This is the frame and handle of a hand-held wooden teaching claw, 20,000 a year, used indoors with some water spills. Take the point midway between the crank pivots as datum, with X toward the tips. Cranks turn on 2.3 mm pins held fast at (0, ±19.5), and links on the same pins at (19, ±5.7). Rings of 6.5 mm diameter pass beside the plate, their centres swinging 17.5 mm from each crank pivot, from 66.5° to 139° off X. A syringe lies above. Its flange is 1.8 mm thick with its rear face at X = -84.5, and its lower wing, 12.4 mm wide, reaches down through the plate. The flange passes on up to 50 N, 9.85 mm above the plate's top. Two 2.5 mm ties hold the barrel at X = -125 and -87. A 3 mm guide key slides on the centre line between X = -80 and -28. The pupil grips behind the flange, with 50 g at the tips, 214 mm ahead of it.

Bending beside the flange decides this plate. I laser-cut it from 3 mm birch plywood with the face grain lengthwise, which needs no tool for slots and holes in one flat outline.

The wing goes into a cross slot of 13 × 2.1 mm, whose walls take push and pull with 0.3 mm of play. A 23 mm handle leaves 5 mm of wood on each side. The moment is 50 × 11.35 + 0.49 × 214 = 673 N·mm on 15 mm³, or 45 MPa, plus 2 MPa of tension. Basswood plywood breaks at about 58 MPa. That is only 1.2 times the stress, and wood scatters by about 16% and weakens when damp, so in basswood some plates would snap under a full thumb. Birch plywood of the same thickness breaks at about 110 MPa, 2.3 times the stress, and makes the plate only about 2 g heavier. The slot's corners are rounded to 0.8 mm, and the tie notches are only 1 mm deep because one lies just behind the slot.

The key runs in a 3.5 mm slot. The head is 48.5 mm wide, which leaves at least 3.4 mm of wood round the 2.2 mm press holes and lets the swinging rings pass. Its front slopes in to a 16 mm nose round the link pivots.

CAD program (OpenSCAD, mm):

```openscad
// Main plate.

$fn = 96;

PLY = 3;  // birch, face grain along X; basswood is too weak beside the cross slot
TAIL_D = 2.3;
TIGHT_HOLE = TAIL_D - 0.1;
HANDLE_W = 23;
HANDLE_END = -133.5;
HANDLE_R = 4;
HEAD_BACK = -4.5;
HEAD_W = 48.5;
HEAD_BACK_R = 4;
SHOULDER_X = 3.5;
SHOULDER_R = 6;
NOSE_X = 23.5;
NOSE_W = 16;
NOSE_R = 3;
GUIDE_W = 3.5;
GUIDE_FRONT = -12;
NOTCH_W = 3;
PLATE_NOTCH_DEPTH = 1;  // the tie lies flush in it, and wood is left beside the cross slot
TIE_XS = [-125, -87];
FLANGE_SEAT = -84.5;  // rear wall of the cross slot, on which the barrel's flange bears
WING_SLOT_L = 2.1;  // cross slot at the end of the guide slot: it holds the flange's lower wing both ways
WING_SLOT_W = 13;
WING_SLOT_R = 0.8;
CRANK_PIVOT = [0, 19.5];
LINK_PIVOT = [19, 5.7];

HEAD_SLOPE = atan2((HEAD_W - NOSE_W) / 2, NOSE_X - SHOULDER_X);  // of the sides from shoulder to nose
OVERLAP = 1;  // of the handle into the head

module left_and_right() {
    children();
    mirror([0, 1]) children();
}

module handle() {
    hull() {
        left_and_right()
            translate([HANDLE_END + HANDLE_R, HANDLE_W / 2 - HANDLE_R])
                circle(HANDLE_R);
        translate([HEAD_BACK, -HANDLE_W / 2])
            square([OVERLAP, HANDLE_W]);
    }
}

module head() {
    hull() left_and_right() {
        translate([HEAD_BACK + HEAD_BACK_R, HEAD_W / 2 - HEAD_BACK_R])
            circle(HEAD_BACK_R);
        // a quarter disc, as the full one would reach past the head's back
        translate([SHOULDER_X - SHOULDER_R * tan(HEAD_SLOPE / 2), HEAD_W / 2 - SHOULDER_R])
            intersection() {
                circle(SHOULDER_R);
                square(2 * SHOULDER_R);
            }
        translate([NOSE_X - NOSE_R, NOSE_W / 2 - NOSE_R * tan((90 - HEAD_SLOPE) / 2)])
            circle(NOSE_R);
    }
}

module outline() {
    difference() {
        union() {
            handle();
            head();
        }
        // tie notches on the handle's edges
        left_and_right()
            for (x = TIE_XS)
                translate([x, HANDLE_W / 2])
                    square([NOTCH_W, 2 * PLATE_NOTCH_DEPTH], center = true);
        // the key runs in this slot
        translate([FLANGE_SEAT, -GUIDE_W / 2])
            square([GUIDE_FRONT - FLANGE_SEAT, GUIDE_W]);
        // cross slot for the flange
        translate([FLANGE_SEAT + WING_SLOT_L / 2, 0])
            offset(r = WING_SLOT_R)
                square([WING_SLOT_L - 2 * WING_SLOT_R, WING_SLOT_W - 2 * WING_SLOT_R], center = true);
        // pivot holes
        left_and_right()
            for (pivot = [CRANK_PIVOT, LINK_PIVOT])
                translate(pivot)
                    circle(d = TIGHT_HOLE);
    }
}

linear_extrude(PLY) outline();
```
